- Two of these on one shaft drive a rubber track.
- Belt: 8 mm thick, cords at mid-thickness. Windows 21 mm long and 24 mm wide, at 41 mm pitch.
- Between windows sit steel clips, 20 mm along the belt. Their flanks are square from the belt's inner face to 2 mm beyond its outer face, then slope away.
- The shaft turns at 847 rpm when the track runs at 25 km/h.
- Shaft: steel tube, 40 mm outside.
- Load: the track's peak pull is 2,300 N, and one tooth may take it all.
- Stones, mud and water get between belt and teeth.
- 120 a year, two for each of two tracks.

At 25 km/h and 847 rpm the belt moves 492 mm a turn, which is twelve pitches of 41 mm. The cord line then lies at a radius of 78.3 mm, and the rim that carries the belt at 74.3 mm.

Each tooth is 18 mm wide, 3 mm less than a window. Its flanks stay parallel for 10 mm, through the belt and along the square part of the clip. Then it narrows to 8 mm at 20 mm height, to find the next window. The plate is 20 mm thick in a 24 mm window. With the full 2,300 N at the top of the flank, the root sees 6 × 2,300 × 10 / (20 × 18²) = 21 MPa, so the size comes from wear and stones.

All of this is a flat outline, so the disc is laser cut from S355 plate. Its 40.2 mm bore slips over the tube for welding. Six 28 mm holes take out about 0.6 kg and leave 19 mm between them.

The model, in OpenSCAD:

```openscad
// Track sprocket.

$fn = 96;

SPROCKET_R = 74.3;
SPROCKET_TEETH = 12;
SPROCKET_T = 20;
TOOTH_H = 20;
TOOTH_FLANK = 10;
TOOTH_ROOT = 18;
TOOTH_TIP = 8;
DRIVE_TUBE_D = 40;

half = [
    [SPROCKET_R + TOOTH_H, TOOTH_TIP / 2],
    [SPROCKET_R + TOOTH_FLANK, TOOTH_ROOT / 2],
    [SPROCKET_R - 2, TOOTH_ROOT / 2]
];

module tooth() {
    polygon(concat(half, [for (i = [len(half) - 1 : -1 : 0]) [half[i][0], -half[i][1]]]));
}

module disc() {
    linear_extrude(height = SPROCKET_T, center = true)
        difference() {
            union() {
                circle(r = SPROCKET_R, $fn = 360);
                for (i = [0 : SPROCKET_TEETH - 1])
                    rotate(i * 360 / SPROCKET_TEETH)
                        tooth();
            }
            for (i = [0 : 5])
                rotate(i * 60)
                    translate([47, 0])
                        circle(r = 14);
            circle(r = DRIVE_TUBE_D / 2 + 0.1);
        }
}

disc();
```
